A balancing robot needs a support that holds its main circuit board between two flat uprights whose inner faces are 136 mm apart; 150 are needed a year, for dry indoor use. Taking the middle of the board's rear face as datum, the board (128 × 70 mm) stands on four M3 threaded spacers, 8 mm long, on a 114 × 60 pattern behind it, and a motor plug 12 mm wide reaches 16.5 mm to the rear at 8 right and 13 below. Each upright reaches 22.1 mm to the front and 22.9 to the rear and has M2 clearance holes 11.1 in front of the datum, at 15 below and 30 above for use and at 5 below and 9 above as spares, and a fall loads the support with 30 N from the boards.

The support has to bridge two uprights and leave the board's rear open. A channel does both in one piece: 1 mm 5052 sheet, laser-cut and bent twice, with 24 mm flanges that reach forward to the upright's holes.

It measures 135.7 over the flanges. That leaves 0.15 at each upright to slide it in, and the screws then draw the flanges home.

The motor plug reaches 16.5 behind the board, while the web starts at 8, so the web needs an opening. The window is 104 × 56 with R5 corners. It leaves 7 mm strips above and below and nearly 16 at each side, where the four 3.4 mm spacer holes sit.

In a fall each side carries 15 N about 11 mm from its flange. Over the 70 mm height that is 15 × 11/11.7 = 14 MPa, so 1 mm is enough. The flanges' free corners are rounded to R2. All four holes in each flange are cut at 2.4, spares included.

CAD program (OpenSCAD, mm):

```openscad
// Carrier. Origin in the middle of the web's rear face, 9 behind the board's rear face; y points up, z to the front.
//
// PLATE_SCREW_Y and MAIN_BACK are measured from the uprights' middle plane instead, positive to the rear.

$fn = 96;
eps = 0.01;

FRAME_W = 140;
FRAME_T = 2;
OUTSIDE = FRAME_W / 2;
INSIDE = OUTSIDE - FRAME_T;
M2_CLEAR = 2.4;
M3_CLEAR = 3.4;
PLATE_T = 1;
PLATE_R = 1.5;
PLATE_SCREW_Y = -11.5;
FLANGE_CORNER = 2;
CHANNEL_PLAY = 0.15;  // at each upright as a channel slides in, bends first; the screws then draw its flanges home
CHANNEL_HALF = INSIDE - CHANNEL_PLAY;
CARRIER_FLANGE = 24;
CARRIER_SCREWS = [-15, 30];
CARRIER_SPARES = [-5, 9];
WINDOW_W = 104;  // in the carrier
WINDOW_H = 56;
WINDOW_R = 5;
STANDOFF_L = 8;
MAIN_H = 70;
MAIN_BACK = -0.4;
MAIN_HOLES = [114, 60];
CARRIER_BACK = MAIN_BACK + STANDOFF_L + PLATE_T;

module rounded_rectangle(w, h, r) {
    offset(r = r) square([w - 2 * r, h - 2 * r], center = true);
}

// The four corners of a rectangular hole pattern.
module grid(pitches, y = 0) {
    for (j = [1, -1], i = [-1, 1])
        translate([i * pitches[0] / 2, y + j * pitches[1] / 2]) children();
}

// A sheet channel that fits between the uprights; flange_holes are [y, z, diameter].
module channel(height, flange, flange_holes) {
    intersection() {
        // bent sheet, seen from above
        rotate([90, 0, 0])
            linear_extrude(height + 2, center = true)
                translate([0, flange])
                    difference() {
                        rounded_rectangle(2 * CHANNEL_HALF, 2 * flange, PLATE_R + PLATE_T);
                        rounded_rectangle(2 * (CHANNEL_HALF - PLATE_T), 2 * (flange - PLATE_T), PLATE_R);
                    }
        // flange outline with its holes, seen from the side
        rotate([90, 0, 90])
            linear_extrude(2 * OUTSIDE, center = true)
                difference() {
                    rounded_rectangle(height, 2 * flange, FLANGE_CORNER);
                    for (h = flange_holes)
                        translate([h[0], h[1]]) circle(d = h[2]);
                }
    }
}

CARRIER_FLANGE_HOLES = [
    for (v = concat(CARRIER_SCREWS, CARRIER_SPARES)) [v, CARRIER_BACK - PLATE_SCREW_Y, M2_CLEAR]
];

module carrier() {
    difference() {
        channel(MAIN_H, CARRIER_FLANGE, CARRIER_FLANGE_HOLES);
        translate([0, 0, -eps])
            linear_extrude(PLATE_T + 2 * eps) {
                rounded_rectangle(WINDOW_W, WINDOW_H, WINDOW_R);
                grid(MAIN_HOLES) circle(d = M3_CLEAR);
            }
    }
}

carrier();
```
